- Holds the heavier end of a spray pump behind a drone's front crossbar; another support takes the far end.
- Datum: an M4 thread, facing down, in a flat under the 12 mm bar; y aft, z up. The flat is 8 mm wide fore and aft, and its recess is 20.5 mm long along the bar and 1.5 mm deep.
- Two 4.5 mm holes in the pump's foot lie at (y 19, z 8.7) and (y 49, z 60.6). The foot's face rises aft at 60° and needs support from behind, with room for M4 nuts.
- Share of the pump: 0.4 kg, so 12 N in a 3 g landing, acting 47 mm above the datum.
- The pump shakes at 50 Hz. Wet.
- 300 a year.

One flat strip with a single 60° bend joins the two faces, so this is laser-cut sheet, bent once and drilled. 5052-H32 bends well; the inner radius is 4 mm, equal to the thickness.

The strip is 20 mm wide and sits in the 20.5 mm recess. The recess's ends keep it from turning, so one M4 screw is enough. The bend starts at y = 11.7, clear of the round bar, and the leg runs 78 mm up behind the pump's foot, 8 mm past the upper hole.

Strength isn't critical. A fore-and-aft load of 12 N at 47 mm gives 0.56 N m, or 14 MPa across the screw hole at 4 mm thick.

The part in FreeCAD (millimetres):

```python
"""Pump bracket."""

import FreeCAD as App
import Part
from FreeCAD import Vector
from math import cos, radians, sin, tan

CLEAR = {3: 3.4, 4: 4.5}
PUMP_LEAN = 60
FEET_SPAN = 60
BRACKET_W, BRACKET_T, BRACKET_BEND, BRACKET_KNEE, BRACKET_HOLE, BRACKET_RISE = 20, 4, 4, 14, 10, 78
BRACKET_TOE = 9


def polar(r, angle):
    return Vector(0, r * cos(radians(angle)), r * sin(radians(angle)))


def edge_at(shape, point):
    return [e for e in shape.Edges if e.CenterOfMass.distanceToPoint(point) < 1e-4]


toe = BRACKET_TOE

knee, rise = Vector(0, BRACKET_KNEE, 0), polar(BRACKET_RISE, PUMP_LEAN)
heel = knee + Vector(0, BRACKET_T * tan(radians(PUMP_LEAN / 2)), -BRACKET_T)
back = polar(BRACKET_T, PUMP_LEAN - 90)

points = [Vector(0, -toe, 0), Vector(0, -toe, -BRACKET_T), heel, knee + rise + back, knee + rise, knee]
profile = Part.Face(Part.makePolygon(points + points[:1]))
p = profile.translated(Vector(-BRACKET_W / 2, 0, 0)).extrude(Vector(BRACKET_W, 0, 0))
p = p.makeFillet(BRACKET_BEND + BRACKET_T, edge_at(p, heel))
p = p.makeFillet(BRACKET_BEND, edge_at(p, knee))

holes = [Part.makeCylinder(CLEAR[4] / 2, BRACKET_T, Vector(0, 0, 0), Vector(0, 0, -1))]
for d in (BRACKET_HOLE, BRACKET_HOLE + FEET_SPAN):
    holes.append(Part.makeCylinder(CLEAR[4] / 2, BRACKET_T, knee + polar(d, PUMP_LEAN), back))

result = p.cut(holes)
Part.show(result)
```
